This roof closes a robot's turning body; heights count from the floor and places from the turning axis, with x toward the gripper. It stands on a ring's web at 87 mm, held at radius 50.3 mm at 45°, 135°, 218° and 315°, keeps clear of radius 54 mm (52.5 mm above 97.5 mm), where other robots hook in, and carries a 96 mm board at 102.4 mm, a 19 mm camera foot at 100 mm (two screws, y ±7) and, toward −113°, an 18 × 4 mm bearing 22 mm out at 100 mm and two servos 38.5 mm out, 11.5 mm to each side, ears at 94.8 mm. The gripper frame fills |y| < 23 mm in front up to 97 mm, with 2 mm pegs at (42, ±19.5); cables pass through, a fall may put 8 N on the camera column's top at 224 mm, and 35 are needed a year.

So many seats at different heights in one piece suit printing in PA12, and 35 a year pay for no mould.

The main form is a flat roof 1.5 mm thick, from 98.5 to 100 mm, on a slightly conical skirt whose outer radius is 53.6 mm at the foot and 51.4 mm at the roof. That leaves the hooks their room. A rim round the board gives it 0.3 mm of play and shields its edge.

The four screws sit low in notches, on 2 mm of material at 89 mm, so they clamp the web directly.

A fall puts 8 × 0.124 = 1 N m on the camera foot, too much to trust to a thin roof. Four ribs, 3 mm wide and 8.5 mm deep, box in the foot from below.

Servo posts hang from the roof to 94.8 mm. The bearing's boss is 21 mm across and bored to 18.04 mm after printing, since a printed seat isn't round enough. One peg gets a round hole and the other a slot, so that the frame's print error doesn't bind. Three openings let plugs and cables through.

CAD program (FreeCAD, mm):

```python
"""Upper shell. Flat roof on a slightly conical skirt, with a rim round the top board, and the seats of the arm."""

import math
import FreeCAD as App
import Part
from FreeCAD import Vector

PILOT = {1.6: 1.3, 2: 1.6}  # holes for thread-forming screws
CLEAR = {1.6: 1.8, 2: 2.2}
PEG_FLOAT = 0.4
BOND = 0.04
TOP_Z = 102.4
RING_GAP = 23.2
WEB_Z = 87
SHELL_SCREW_R, SHELL_SCREW_Z, SHELL_SCREW_AT = 50.3, 89, (45, 135, 218, 315)
ROOF_Z, ROOF_T, TOP_R = 98.5, 1.5, 48
TOP_SCREW_R, TOP_SCREW_AT = 44.5, (-45, 50, 115, 170)
ROOF_OPENINGS = [((18, 32), (-24, 24)), ((-36, 14), (15, 31)), ((-31, -17), (-8, 11))]  # for plugs
ROOF_RIBS, RIB_Z = [((14.7, 17.7), (-48.2, 48.2)), ((-49.2, 16), (11.5, 14.5)), ((-16.5, -13.5), (-12, 13)), ((-15, 16), (-12, -9))], 90
HOLDER_SCREWS = [(0, 7), (0, -7)]
FRAME_TOP = 97
FRAME_HEADS = [(42, -19.5), (42, 19.5)]
ARM_AT = -113
SERVO_U, SERVO_V, SERVO_Z, SERVO_EARS = 38.5, 11.5, 94.8, (-17.8, 6.2)
SWIVEL_U = 22
SWIVEL_D = 21


def polar(r, angle):
    return r * math.cos(math.radians(angle)), r * math.sin(math.radians(angle))


def bearing_to(a, b):
    return math.degrees(math.atan2(b[1] - a[1], b[0] - a[0]))


SHELL_SCREWS = [polar(SHELL_SCREW_R, a) for a in SHELL_SCREW_AT]
TOP_SCREWS = [polar(TOP_SCREW_R, a) for a in TOP_SCREW_AT]
SERVOS = [(SERVO_U, SERVO_V), (SERVO_U, -SERVO_V)]
ORIGIN, UP = Vector(0, 0, 0), Vector(0, 0, 1)
ARM_IN_TURRET = App.Rotation(UP, ARM_AT)
CENTRE = [(0, 0)]


def in_turret(places):
    """Places of the arm, in the frame of the turret."""
    turned_places = [ARM_IN_TURRET.multVec(Vector(u, v, 0)) for u, v in places]
    return [(p.x, p.y) for p in turned_places]


def block(x, y, z):
    """A box between the limits x, y and z."""
    return Part.makeBox(x[1] - x[0], y[1] - y[0], z[1] - z[0], Vector(x[0], y[0], z[0]))


def rounds(d, places, z):
    """Bosses or holes between the limits z."""
    return [Part.makeCylinder(d / 2, z[1] - z[0], Vector(x, y, z[0])) for x, y in places]


def located(d, width, places, room, z):
    """A hole for the first of two pins, and for the second a slot that points to it."""
    first, second = places
    slot = bar(-room, room, width / 2, z).rotated(ORIGIN, UP, bearing_to(second, first))
    return rounds(d, [first], z) + [slot.translated(Vector(second[0], second[1], 0))]


def bar(x0, x1, r, z):
    """A bar along x with round ends about x0 and x1, between the limits z."""
    a, b = Vector(x0, -r, z[0]), Vector(x1, -r, z[0])
    c, d = Vector(x1, r, z[0]), Vector(x0, r, z[0])
    wire = Part.Wire([
        Part.LineSegment(a, b).toShape(),
        Part.Arc(b, Vector(x1 + r, 0, z[0]), c).toShape(),
        Part.LineSegment(c, d).toShape(),
        Part.Arc(d, Vector(x0 - r, 0, z[0]), a).toShape(),
    ])
    return Part.Face(wire).extrude(Vector(0, 0, z[1] - z[0]))


def section(points, y=0):
    """A face through points (r, z)."""
    corners = [Vector(r, y, z) for r, z in points]
    return Part.Face(Part.makePolygon(corners + corners[:1]))


def lead_in(d, z, places, size=0.3):
    """Chamfers for the mouths of holes that go down from z."""
    depth = size + 0.1
    return [Part.makeCone(d / 2 - 0.1, d / 2 + size, depth, Vector(x, y, z - depth)) for x, y in places]


def opening(x, y, z, radius):
    """A block with rounded upright edges."""
    box = block(x, y, z)
    upright = [e for e in box.Edges if e.BoundBox.ZLength > (z[1] - z[0]) / 2]
    return box.makeFillet(radius, upright)


SWIVEL_BORE = 18 + BOND
SWIVEL_SEAT = (ROOF_Z + ROOF_T, ROOF_Z + ROOF_T + 4)

roof, swivel = ROOF_Z + ROOF_T, in_turret([(SWIVEL_U, 0)])
ears = in_turret([(SERVO_U + e, v) for _, v in SERVOS for e in SERVO_EARS])
servos = in_turret(SERVOS)

profile = section([(0, ROOF_Z), (49.6, ROOF_Z), (52, WEB_Z), (53.6, WEB_Z), (52.4, 97.5), (51.4, ROOF_Z), (51.4, TOP_Z - 0.8), (49.6, TOP_Z + 1), (TOP_R + 0.3, TOP_Z + 1), (TOP_R + 0.3, roof), (0, roof)])
# The seam of the revolved faces lies in the first notch
part = profile.revolve(ORIGIN, UP, 360).rotated(ORIGIN, UP, SHELL_SCREW_AT[0])

# notches of the four long screws
notch = section([(47, WEB_Z), (53.2, WEB_Z), (52, 97), (50.5, ROOF_Z + 0.5), (47, ROOF_Z + 0.5)], -3.2).extrude(Vector(0, 6.4, 0))
slot = bar(SHELL_SCREW_R, SHELL_SCREW_R + 6, 2.1, (SHELL_SCREW_Z, TOP_Z + 2))
part = part.fuse([notch.rotated(ORIGIN, UP, a) for a in SHELL_SCREW_AT]).removeSplitter()
part = part.cut([slot.rotated(ORIGIN, UP, a) for a in SHELL_SCREW_AT])
part = part.cut(rounds(CLEAR[2], SHELL_SCREWS, (WEB_Z, SHELL_SCREW_Z)))
part = part.cut(block((30, 70), (-RING_GAP, RING_GAP), (WEB_Z, FRAME_TOP + 0.2)))

part = part.fuse(rounds(4.6, TOP_SCREWS, (ROOF_Z - 2.5, TOP_Z))).removeSplitter()
part = part.cut(rounds(PILOT[2], TOP_SCREWS, (ROOF_Z - 2.5, TOP_Z)))
for x, y in ROOF_RIBS:  # they take a knock on the tube
    part = part.fuse(block(x, y, (RIB_Z, ROOF_Z))).removeSplitter()

# Servo posts, and the seat of a 6701 bearing
part = part.fuse(rounds(3.6, ears, (SERVO_Z, ROOF_Z)) + rounds(SWIVEL_D, swivel, SWIVEL_SEAT)).removeSplitter()
part = part.cut(rounds(SWIVEL_BORE, swivel, SWIVEL_SEAT))
part = part.cut(lead_in(18, SWIVEL_SEAT[1], swivel))
part = part.cut(rounds(16, swivel, (ROOF_Z, roof)))
part = part.cut(rounds(PILOT[1.6], ears, (SERVO_Z, roof)))
part = part.cut(rounds(8.6, servos, (ROOF_Z, roof)))
part = part.cut(rounds(8, CENTRE, (ROOF_Z, roof)))
part = part.cut(rounds(CLEAR[2], HOLDER_SCREWS, (ROOF_Z, roof)))
part = part.cut(located(CLEAR[2], CLEAR[2], FRAME_HEADS, PEG_FLOAT, (ROOF_Z, roof)))  # for the lift frame's pegs
part = part.cut([opening(x, y, (ROOF_Z, roof), 3) for x, y in ROOF_OPENINGS])

result = part.removeSplitter()
Part.show(result)
```
